One plate must place the motor, the position sensor and the jaw guide of a small gripper relative to each other. Datum: its upper face z = 0, against a plastic gear housing; x = y = 0 is the guide's middle.

From below:
- Gearmotor at (-2.5, 0): pilot 6.97 across and 1 high, M2.5 threads at (-10, 0) and (5, 0), torque 0.35 N m.
- Potentiometer at (-2.5, -20): M7 bushing 6.5 long, with a 1.5 mm peg at (-4.65, -25.06).
- Standoffs with M2.5 studs 8 long at (-23.6, ±12.5) and (12.3, 11).

Gears turn 4.4 above the face. For timing them, 2 mm rig pins stand at (-2.5, -7.2) and (-2.5, -12.8). Housing and guide have 3.02 mm holes at (14, -6) and (-14, 22) for location. A screwdriver passes at (-25.7, 4.4) and (-25.7, -21).

A sleeve with an opening of 47.5 x 58, R10, centred at x = -6.75, slides over the plate from below and should be centred by it. 100 a year.

Gear centres and guide position all hang on this plate, so it is metal, and its seats are reamed from one zero. It is milled from 3 mm 6061 sheet, taped down flat.

Three millimetres leave 5 mm of each 8 mm stud for the housing and leave room for a nut on the sensor's 6.5 mm bushing. The motor's torque puts only 0.35 / 0.015 = 23 N on each of its screws.

The pilot seat is 7.0 mm and the bushing's hole 7.05 mm, 20 mm apart. A 1.55 mm hole takes the sensor's peg and keeps its case from turning. The motor's screws are countersunk and stay below the face.

Two holes of 2.98 mm hold pressed 3 mm dowels, which slip into housing and guide. Two 2 mm holes take the rig pins, and two of 3.2 mm pass the screwdriver.

The rim is 47.3 x 57.8 mm, 0.1 mm inside the sleeve all round, with a chamfer on the side from which the sleeve arrives.

CAD program (CadQuery, mm):

```python
"""Motor plate. Carries gearmotor, potentiometer and the dowels that pilot gear housing and guide; its rim centres the sleeve.

Here z = 0 is the lower face; the brief's datum, the upper face, is at z = 3.
"""

import math
import cadquery as cq

CLOSE_HOLE = 2.7
SINK_D = 5.8
DOWEL_TIGHT = 2.98
LEAD_IN = 0.3
PLAY = 0.1
BODY_X0 = -33
BODY_X1 = 19.5
HOUSING_W = 66
BODY_X, BODY_L = (BODY_X0 + BODY_X1) / 2, BODY_X1 - BODY_X0
END_WALL = 4
SIDE_WALL = 2.5
CAVITY_R = 10
TRIMMERS, TRIMMER_HOLE = [(-25.7, 4.4), (-25.7, -21)], 3.2  # a screwdriver passes here to the sensor's trimmers
DSUB_X = -23.6
DSUB_PITCH = 25
DSUB_SCREWS = [(DSUB_X, sy * DSUB_PITCH / 2) for sy in (-1, 1)]
SLOT_Y0 = 8.5
SLOT_Y1 = 44.5
DOWELS = [(14, -6), (-14, 22)]
JAW_Y = 30
TONGUE_L = 13.5
DRIVE_X = -2.5  # the motor's axis
DRIVE_AT = (DRIVE_X, 0)
MODULE = 0.5
PINION_TEETH, SENSOR_TEETH = 20, 40
PITCH_R = MODULE * PINION_TEETH / 2
PILOT_HOLE = 7
MOTOR_PITCH = 15
MOTOR_HOLES = [(sx * MOTOR_PITCH / 2, 0) for sx in (-1, 1)]
MOTOR_SCREWS = [(DRIVE_X + x, y) for x, y in MOTOR_HOLES]
POT_AT = (DRIVE_X, -MODULE * SENSOR_TEETH)
POT_HOLE = 7.05
POT_PEG_R = 5.5
POT_PEG_HOLE = 1.55
TIMING_R, TIMING_HOLE = 7.2, 2  # two rig pins stand in the motor plate and through both sensor gears while these are fixed
TIMING_HOLES = [(DRIVE_X, -TIMING_R), (DRIVE_X, POT_AT[1] + TIMING_R)]
PLATE_T = 3
STANDOFFS = [*DSUB_SCREWS, (12.3, 11)]  # their studs go through the plate into the gear housing
OPEN, SHUT = JAW_Y + TONGUE_L - SLOT_Y1, JAW_Y - SLOT_Y0
MM_PER_DEGREE = math.radians(PITCH_R)
FLAT_ANGLE = 180 / SENSOR_TEETH
PEG_ANGLE = round(FLAT_ANGLE - (OPEN + SHUT) / 2 / MM_PER_DEGREE)
POT_PEG = (POT_AT[0] + POT_PEG_R * math.cos(math.radians(PEG_ANGLE)), POT_AT[1] + POT_PEG_R * math.sin(math.radians(PEG_ANGLE)))


def seat_hole(places, d):
    """A hole with a lead-in chamfer."""
    return places.cskHole(d, d + 2 * LEAD_IN, 90)


def cavity_outline(inset=0):
    """The sleeve's opening, made smaller by the inset all round."""
    return (
        cq.Sketch()
        .push([(BODY_X, 0)])
        .rect(BODY_L - 2 * (SIDE_WALL + inset), HOUSING_W - 2 * (END_WALL + inset))
        .reset()
        .vertices()
        .fillet(CAVITY_R - inset)
    )


plate = (
    cq.Workplane("XY")
    .placeSketch(cavity_outline(PLAY))
    .extrude(PLATE_T)
    .faces("<Z")
    .edges()
    .chamfer(LEAD_IN)
)
plate = seat_hole(plate.faces("<Z").workplane(origin=(*DRIVE_AT, 0)), PILOT_HOLE)
plate = seat_hole(plate.faces("<Z").workplane(origin=(*POT_AT, 0)), POT_HOLE)

plate = plate.faces(">Z").workplane(origin=(0, 0, PLATE_T))
plate = (
    plate.pushPoints([POT_PEG]).hole(POT_PEG_HOLE)
    .pushPoints(TIMING_HOLES).hole(TIMING_HOLE)
    .pushPoints(MOTOR_SCREWS).cskHole(CLOSE_HOLE, SINK_D, 90)
)
plate = seat_hole(plate.pushPoints(DOWELS), DOWEL_TIGHT)
plate = (
    plate.pushPoints(STANDOFFS).hole(CLOSE_HOLE)
    .pushPoints(TRIMMERS).hole(TRIMMER_HOLE)
)

result = plate
```
